Two ABS half skins, 2 mm thick and R124 inside, meet edge to edge along the top of an aircraft's fuselage, and the last stretch of that seam needs backing from inside so that the edges stay level and closed. The stretch is straight and 221.5 mm long between two cross frames; a third frame crosses it 123.5 mm from the front and can be notched up to 30 mm wide and 5 mm deep. The skins pass only light shear across the seam, the aircraft stands in the sun at 40 °C, and 40 are needed a year.

This is a lap plate for a butt joint. It is ABS like the skins, so all three grow alike in the sun and the bond is not sheared by heat.

A flat strip is enough. At 24 mm wide it gives each skin a lap of about 12 mm, and over that width the R124 skin rises only 0.6 mm, which the glue fills. A wider strip would leave a thicker wedge of glue in the middle, or would have to be formed to the curve.

It is 2 mm thick, as the skins are, and 221 mm long, so it drops between the frames with half a millimetre to spare. The laser cuts it from sheet as a plain rectangle, with no holes.

The part in FreeCAD (millimetres):

```python
"""Seam strip."""

import math

import FreeCAD as App
import Part
from FreeCAD import Vector

RIGHT = 1
HULL_WALL = 2
FIREWALL_X = 1610
THICK_PLY = 12
FRAME_T = 3
SEAM_STRIP_W = 24  # across the top seam, half on each skin
RING_T = 6
SPAR_X, SPAR_Z, DIHEDRAL, INCIDENCE = 1190, 51, 5.3, 3.7
SPAR_RISE = 17
REAR_SPAR = (160, 14)
REAR_BLOCK_W = 36


def point_in(frame, x, y, z):
    return frame.multVec(Vector(x, y, z))


def wing_frame(side):
    turn = App.Rotation(Vector(1, 0, 0), side * DIHEDRAL) * App.Rotation(Vector(0, 1, 0), INCIDENCE)
    return App.Placement(Vector(SPAR_X, 0, SPAR_Z), turn) * App.Placement(Vector(0, 0, -SPAR_RISE), App.Rotation())


REAR_SPAR_X = point_in(wing_frame(RIGHT), REAR_SPAR[0], 0, REAR_SPAR[1]).x
REAR_FRAME_X = REAR_SPAR_X + REAR_BLOCK_W / 2
FIREWALL_FRONT_X = FIREWALL_X - THICK_PLY

length = math.floor(FIREWALL_FRONT_X - RING_T - REAR_FRAME_X - FRAME_T)
result = Part.makeBox(length, SEAM_STRIP_W, HULL_WALL, Vector(0, -SEAM_STRIP_W / 2, 0))
Part.show(result)
```
